Three equal drives turn the pen of a force-feedback arm, each through one spur stage of 5.5:1, so 180 of these wheels are needed a year. The pinion has 12 teeth of module 0.3, a profile shift of +0.5 and a length of 4 mm, and runs 11.85 mm from the wheel's axis. The rear bearing's inner ring is 7.4 mm in outside diameter. Measured from the face of the rear bearing, which is level with the pinion's start, the next bearing, or a spacer in front of it, is 8 mm away and a wave spring needs 0.5 mm of that. The shaft is 5.99 mm across, with a flat 0.4 mm deep from 4.1 to 7.5 mm. The wheel also carries a 2.5 mm stop pin on a 7.5 mm radius, which runs in a groove behind it. The housing leaves 21 mm of diameter as far as 4.5 mm from the rear bearing's face, and 13 mm beyond. Peak torque is 0.115 Nm, in both directions, with grease.

With 12 pinion teeth, 5.5:1 means 66 teeth: a pitch diameter of 19.8 mm and 20.4 mm over the tips, which leaves 0.3 mm all round. At peak the teeth carry only 0.115/0.0099 = 12 N, so wear decides. The wheel is 42CrMo4, hobbed on its own bore to run true and hardened to 48 HRC.

The teeth are 3.5 mm wide and stay within the pinion's length. They are thinned by 0.03 mm, so that the stage doesn't bind.

Behind them a 7.4 mm collar, 0.5 mm high, touches only the bearing's inner ring. In front, an 11 mm hub takes an M2 set screw onto the shaft's flat. The whole wheel is 7.5 mm long and leaves the spring its 0.5 mm. The stop pin's hole keeps about 0.7 mm of metal to the hub and to the tooth roots.

The model, in FreeCAD:

```python
"""Wheel."""

import math
import FreeCAD as App
import Part
from FreeCAD import Vector

SLIP = 0.04
BOND = 0.06
SMALL_PIN = 2.5
MODULE = 0.3
WHEEL_TEETH = 66
BACKLASH = 0.03
WHEEL_L = 7.5
WHEEL_FACE = (0.5, 4)
WHEEL_HUB = 11
WHEEL_SCREW_Z = 5.8
RING_D = 7.4
WRIST_SHAFT = 6
WRIST_STOP_R = 7.5
UP = Vector(0, 0, 1)
NORTH = Vector(0, 1, 0)


def polar(r, angle):
    return r * math.cos(math.radians(angle)), r * math.sin(math.radians(angle))


def half_section(*corners):
    """The section of a turned piece about z. Corners are (diameter, z)."""
    points = [Vector(d / 2, 0, z) for d, z in corners]
    return Part.Face(Part.makePolygon(points + points[:1]))


def bore(at, along, d, depth):
    return Part.makeCylinder(d / 2, depth, Vector(*at), along)


def involute(teeth):
    """A 20 degree spur outline with a tooth on +x; the blank sets the tips."""
    pitch_r, pressure = MODULE * teeth / 2, math.radians(20)
    base_r, root_r, tip_r = pitch_r * math.cos(pressure), pitch_r - 1.25 * MODULE, pitch_r + 1.05 * MODULE
    thickness = MODULE * math.pi / 2 - BACKLASH

    def unrolled(r):
        return math.tan(math.acos(base_r / r)) - math.acos(base_r / r)

    def half(r):
        return math.degrees(thickness / (2 * pitch_r) + unrolled(pitch_r) - unrolled(r))

    def on(r, side, tooth):
        return Vector(*polar(r, tooth * 360 / teeth + side * half(r)), 0)

    edges = []
    for k in range(teeth):
        edges += [
            Part.Arc(on(root_r, -1, k), on(pitch_r, -1, k), on(tip_r, -1, k)).toShape(),
            Part.LineSegment(on(tip_r, -1, k), on(tip_r, 1, k)).toShape(),
            Part.Arc(on(tip_r, 1, k), on(pitch_r, 1, k), on(root_r, 1, k)).toShape(),
            Part.LineSegment(on(root_r, 1, k), on(root_r, -1, (k + 1) % teeth)).toShape(),
        ]
    return Part.Face(Part.Wire(edges))


def with_teeth(blank, teeth, low, high):
    rim = involute(teeth).translated(UP * low).extrude(UP * (high - low))
    around = Part.makeCylinder(MODULE * teeth, high - low, UP * low)
    return blank.cut(around.cut(rim)).removeSplitter()


def make_wheel_blank():
    (low, high), tip = WHEEL_FACE, MODULE * (WHEEL_TEETH + 2)
    shaft, chamfer = WRIST_SHAFT + SLIP, 0.2
    blank = half_section(
        (shaft, 0), (RING_D, 0), (RING_D, low), (tip, low), (tip, high), (WHEEL_HUB, high),
        (WHEEL_HUB, WHEEL_L), (shaft + 2 * chamfer, WHEEL_L), (shaft, WHEEL_L - chamfer),
    ).revolve(Vector(0, 0, 0), UP, 360)
    hub_foot = [e for e in blank.Edges if isinstance(e.Curve, Part.Circle)
                and abs(e.Curve.Radius - WHEEL_HUB / 2) < 1e-4 and abs(e.Curve.Center.z - high) < 1e-4]
    blank = blank.makeFillet(0.5, hub_foot)
    blank = blank.cut(bore((-WRIST_STOP_R, 0, low), UP, SMALL_PIN + BOND, high - low))
    return blank.cut(bore((0, -WHEEL_HUB / 2, WHEEL_SCREW_Z), NORTH, 2, WHEEL_HUB / 2))


result = with_teeth(make_wheel_blank(), WHEEL_TEETH, *WHEEL_FACE)
Part.show(result)
```
